Wire enters a tank through its left wall, over a pulley and under a hanging feeler that senses breaks. One bracket carries both. Datum is the lower of two M6 threads in the wall; the other is 92 mm above it.

Left of the wall's face, and above the datum:
- entry pulley's axis: 143, 104; pulley 100 mm across, on an M8 screw
- feeler's pivot, an M5 shoulder screw: 83, 99
- proximity switch, two M4 screws 20 mm apart: centred on 29, −7

The wire's plane is 35 mm in front of the datum; pulleys and spacers need 17 mm from it to the bracket. The feeler swings from 3° to 11° off plumb, toward the wall, and needs a stop 25 mm below its pivot. Its own pulley's screw, 70 mm below the pivot, sticks out behind. Guard the entry pulley's outer rim. A jammed wire can load that pulley with 140 N. Drips of emulsion. Forty a year.

Everything hangs in one plane parallel to the wire, so the bracket is one upright plate with both ends bent: laser-cut S235, painted.

The plate is 132 mm high and 5 mm thick. A jammed wire that pulls the pulley down loads the upper M6 screw with about 140 × 143/92 = 218 N, which is little. The threads set the thickness: 5 mm gives the M5 pivot a full diameter of grip.

At the wall a flange turns back and takes the two M6 screws in 6.6 mm holes. At the other end the plate turns forward as a strip, 1.5 mm from the entry pulley's rim, and guards it up to 10 mm above its axis; the top stays open for the wire.

The stop is a 5 mm pin, pressed into a reamed hole at 7°, the middle of the feeler's swing. A 24 × 14 mm window at the same angle, 70 mm below the pivot, lets the feeler's pulley screw swing freely.

CAD program (CadQuery, mm):

```python
"""Inlet bracket.

x runs right from the left edge of the machine's body, y backward from its front wall, z up from the floor.
The datum, the lower M6 thread at the tank wall's face, is at (165, -12, 978).
"""

import math
import cadquery as cq

CLEAR = {4: 4.5, 5: 5.5, 6: 6.6, 8: 9, 10: 11, 12: 13.5, 16: 17.5}  # clearance holes, ISO 273
SKIN_R = 6
STRAP_T = 5
TANK_X0 = 165
STEPS = 20
STEP_PITCH = 13.5
STEP_Y0 = -42
STEP_LAND = 5
STEP_FLANK = 2.5
STEP_Y = [STEP_Y0 - k * STEP_PITCH - STEP_FLANK - STEP_LAND / 2 for k in range(STEPS)]
B608 = (8, 22, 7)
FEELER_X = 82
FEELER_Z = 1077
FEELER_L = 70
FEELER_T = 5
FEELER_OFF = 1.7
FEELER_REST = 3
FEELER_LIFT = 8
FEELER_STOP = 25
FEELER_PIN = (5, 12)
PIN_PRESS = 0.03
PULLEY_SPACER_L = FEELER_OFF + FEELER_T
ENTRY_AT = (22, 1082)
ENTRY_D = 100
INLET_X0, INLET_Y0, INLET_Z1 = ENTRY_AT[0] - ENTRY_D / 2 - 1.5, -76, 1092
INLET_Y, INLET_Y1, INLET_Z0, INLET_SCREWS = STEP_Y[0] + B608[2] / 2 + 2 * PULLEY_SPACER_L, -2, 960, [(-12, 978), (-12, 1070)]
SENSOR_X = 136
SENSOR_Z = 963
SENSOR_HOLES = [(-10, 8), (10, 8)]


def sin(degrees):
    return math.sin(math.radians(degrees))


def cos(degrees):
    return math.cos(math.radians(degrees))


FEELER_PIN_AT, FEELER_WINDOW_AT = [(FEELER_X + r * sin(FEELER_REST + FEELER_LIFT / 2), FEELER_Z - r * cos(FEELER_REST + FEELER_LIFT / 2)) for r in (FEELER_STOP, FEELER_L)]


def drill(points, d):
    """Holes through the web, at points in x and z. Tapped holes are drawn at the thread's size."""
    return cq.Workplane("XZ", origin=(0, INLET_Y, 0)).pushPoints(points).circle(d / 2).extrude(-STRAP_T)


# the bent sheet
bracket = (
    cq.Workplane("XY", origin=(0, 0, INLET_Z0))
    .polyline([
        (INLET_X0, INLET_Y0),
        (INLET_X0, INLET_Y),
        (TANK_X0, INLET_Y),
        (TANK_X0, INLET_Y1),
        (TANK_X0 - STRAP_T, INLET_Y1),
        (TANK_X0 - STRAP_T, INLET_Y + STRAP_T),
        (INLET_X0 - STRAP_T, INLET_Y + STRAP_T),
        (INLET_X0 - STRAP_T, INLET_Y0),
    ])
    .close()
    .extrude(INLET_Z1 - INLET_Z0)
)
for x, y, radius in [
    (INLET_X0, INLET_Y, SKIN_R),
    (INLET_X0 - STRAP_T, INLET_Y + STRAP_T, SKIN_R + STRAP_T),
    (TANK_X0 - STRAP_T, INLET_Y + STRAP_T, SKIN_R),
    (TANK_X0, INLET_Y, SKIN_R + STRAP_T),
]:
    corner = cq.selectors.NearestToPointSelector((x, y, (INLET_Z0 + INLET_Z1) / 2))
    bracket = bracket.edges("|Z").edges(corner).fillet(radius)

screws = cq.Workplane("YZ", origin=(TANK_X0, 0, 0)).pushPoints(INLET_SCREWS).circle(CLEAR[6] / 2).extrude(-STRAP_T)
window = (
    cq.Workplane("XZ", origin=(0, INLET_Y, 0))
    .center(*FEELER_WINDOW_AT)
    .rect(24, 14)
    .extrude(-STRAP_T)
    .edges("|Y")
    .fillet(6)
)

bracket = (
    bracket.cut(screws)
    .cut(drill([(FEELER_X, FEELER_Z)], 5))  # pivot
    .cut(drill([FEELER_PIN_AT], FEELER_PIN[0] - PIN_PRESS))  # stop pin
    .cut(drill([ENTRY_AT], CLEAR[8]))
    .cut(drill([(SENSOR_X + x, SENSOR_Z + z) for x, z in SENSOR_HOLES], 4))
    .cut(window)  # room for the pulley's screw
)

result = bracket
```
